This is the load-carrying body of a centrifuge rotor with two swinging plate carriers. Datum: the spin axis and the hub's top face; y runs along the pivots.

- Hub: a 66 mm round top face with flats at x ±19.5, a 23.99 mm spigot, 3 mm high, and four M5 screws at x ±10, y ±18 that reach 10 mm up.
- Tie-down screw on the axis: an 18 x 3 mm collar on the spigot needs 5 mm of lift, then must be stopped. Its 14 mm head comes out at the top.
- Four steel pivot pins: axes at x ±80, 13 mm up. Shanks are 14.035 mm, 22.5 mm long, and start at y ±77, pointing outward; 20 mm flanges, 1 mm thick, sit at their inner ends.
- At 4,500 rpm each pin is pulled outward along x with 9.2 kN at y ±72, and along y with 0.8 kN.
- Swinging plates come within 27.7 mm of the plane x = 0, up to y ±64.
- Stay within a radius of 150 mm. Light weight matters.
- Spills must drain; washed and autoclaved.
- 300 a year.

The pulls at x +80 and -80 are equal and opposite, so I join them with two beams and link these by a 39 mm bridge for the hub. That makes an H, milled 26 mm thick from 7075-T7351 plate and anodised.

Each arm is 23 x 26 mm. With the pull 16.5 mm off its middle, it sees 15.4 + 66.2 = about 82 MPa from the pins where it is whole. At the bore only 12 of the 26 mm are left, and the pull gives a nominal 33.3 + 143.5 = about 177 MPa, under the plate's yield of about 390 MPa. At the bore's wall it peaks: an open hole would raise it about 2.1 times, to some 370 MPa, and the tight fit adds up to about 150 MPa, together 520 MPa. The pin fills the hole and relieves the wall, but I have no sum for how much, so the wall may yield and crack with repeated starts. Before release, loaded rotors must be run up to 4,500 rpm and stopped for their full rated number of runs, and the bores then checked for cracks. The fork roots have a 15 mm radius, and the bridge clears the plates by 8 mm.

The 14 mm bores are reamed to H6, so the pins sit 0.020 to 0.039 mm tight. The pins enter from inside the 154 mm forks, where the arms' faces take their outward pull.

The centre recess is 24 mm wide and 11 mm deep: 3 for the spigot, 3 for the collar, 5 for its lift. A 14.5 mm hole passes the head but stops the collar. A 5 mm groove drains the recess into the bridge's hollows. These and the beams' hollows are 21 mm deep and open below; they save weight and leave room for balance cuts.

The model, in CadQuery:

```python
"""Yoke."""

from math import radians, tan
import cadquery as cq

EDGE, BREAK = 1, 0.5  # chamfers on outlines, and on small edges
BLEND_R = 4  # floors of the hollows
DRILL_POINT = 140
HUB_D = 66
SPIGOT_D = 24
SPIGOT_H = 3
HUB_SCREWS = [(x, y) for x in (-10, 10) for y in (-18, 18)]
YOKE_L, YOKE_W, YOKE_T = 198, 244, 26
BEAM_R, BRIDGE_W, FORK_W = 190, 39, 154
SHOULDER_X, ARM_Y = 64, 100
ARM_W = ARM_Y - FORK_W / 2
ROOT_R, TIP_R, NOTCH_R, SHOULDER_R, JAW_R = 15, 8, 6.5, 5, 2
HOLE_D, HOLES = 12, [(x, y) for x in (-50.5, 50.5) for y in (-97, 97)]
PIVOT_X, PIN_BORE = 80, 14
HEAD_HOLE = 14.5
M5_CORE, M5_THREAD, M5_DRILLED = 4.2, 12, 15
HOLLOWS = [(44, 26, 28), (100, 70, 26)]  # y, length and width: they lighten bridge and beams from below
HOLLOW_DEPTH, HOLLOW_R = 21, 8
DRAIN_W, DRAIN_DEPTH = 5, 5  # lets spills out of the screw's chamber
COLLAR_T = 3
PITCH = 1.25
TURNS = 4  # until the collar meets the yoke
CHAMBER_H = SPIGOT_H + COLLAR_T + TURNS * PITCH


def point_length(d):
    return d / 2 / tan(radians(DRILL_POINT / 2))


def turned(profile):
    """A solid of revolution about z, from its (radius, z) corners."""
    return cq.Workplane("XZ").polyline(profile).close().revolve(360, (0, 0, 0), (0, 1, 0))


def tapped_hole(d, core, thread, drilled):
    """The room of a blind tapped hole, from z = 0 upward."""
    return turned([(0, 0), (d / 2, 0), (d / 2, thread), (core / 2, thread),
                   (core / 2, drilled), (0, drilled + point_length(core))])


def pocket(length, width, depth, radius):
    """The room of a milled pocket with a rounded floor, from z = 0 upward."""
    return (
        cq.Workplane()
        .rect(length, width)
        .extrude(depth)
        .edges("|Z").fillet(HOLLOW_R)
        .faces(">Z").edges().fillet(radius)
    )


def corners(x, y_from=0, y_to=YOKE_W):
    """Picks the upright edges at +-x, between two distances from the x axis."""
    def picked(edge):
        c = edge.Center()
        return abs(abs(c.x) - x) < 0.01 and y_from - 0.01 < abs(c.y) < y_to + 0.01
    return picked


def yoke_blank():
    plan = cq.Workplane().rect(YOKE_L, YOKE_W).extrude(YOKE_T)
    for side in (-1, 1):
        plan = plan.intersect(
            cq.Workplane().center(0, side * (YOKE_W / 2 - BEAM_R)).circle(BEAM_R).extrude(YOKE_T)
        )
    flats = (  # flats for the pins
        cq.Workplane()
        .rarray(YOKE_L, YOKE_W, 2, 2)
        .rect(YOKE_L - 2 * SHOULDER_X, YOKE_W - 2 * ARM_Y)
        .extrude(YOKE_T)
    )
    forks = (
        cq.Workplane()
        .pushPoints([(-YOKE_L / 2, 0), (YOKE_L / 2, 0)])
        .rect(YOKE_L - BRIDGE_W, FORK_W)
        .extrude(YOKE_T)
    )
    return (
        plan.cut(flats).cut(forks)
        .edges("|Z").filter(corners(BRIDGE_W / 2)).fillet(ROOT_R)
        .edges("|Z").filter(corners(SHOULDER_X, y_from=ARM_Y + NOTCH_R)).fillet(SHOULDER_R)
        .edges("|Z").filter(corners(SHOULDER_X, y_to=ARM_Y)).fillet(NOTCH_R)
        .edges("|Z").filter(corners(YOKE_L / 2, y_from=FORK_W / 2 + JAW_R)).fillet(TIP_R)
        .edges("|Z").filter(corners(YOKE_L / 2, y_to=FORK_W / 2)).fillet(JAW_R)
    )


thread, r = tapped_hole(5, M5_CORE, M5_THREAD, M5_DRILLED), PIN_BORE / 2
pin_bore = turned(
    [(0, 0), (r + BREAK, 0), (r, BREAK), (r, ARM_W - BREAK), (r + BREAK, ARM_W), (0, ARM_W)]
).rotate((0, 0, 0), (1, 0, 0), -90)

yoke = (
    yoke_blank()
    .faces(">Z").workplane(origin=(0, 0, 0))
    .pushPoints(HOLES).hole(HOLE_D)
    .pushPoints([(0, 0)]).hole(HEAD_HOLE)
    # takes the hub's spigot and the screw's collar
    .cut(cq.Workplane().circle(SPIGOT_D / 2).extrude(CHAMBER_H))
    .faces("<Z or >Z").edges().chamfer(EDGE)
)
for y, length, width in HOLLOWS:
    hollow = pocket(length, width, HOLLOW_DEPTH, BLEND_R)
    yoke = yoke.cut(hollow.translate((0, -y, 0))).cut(hollow.translate((0, y, 0)))
yoke = yoke.cut(cq.Workplane().rect(DRAIN_W, HUB_D).extrude(DRAIN_DEPTH))  # drain
for x in (-PIVOT_X, PIVOT_X):
    for y in (-ARM_Y, FORK_W / 2):
        yoke = yoke.cut(pin_bore.translate((x, y, YOKE_T / 2)))
for x, y in HUB_SCREWS:
    yoke = yoke.cut(thread.translate((x, y, 0)))

result = yoke
```
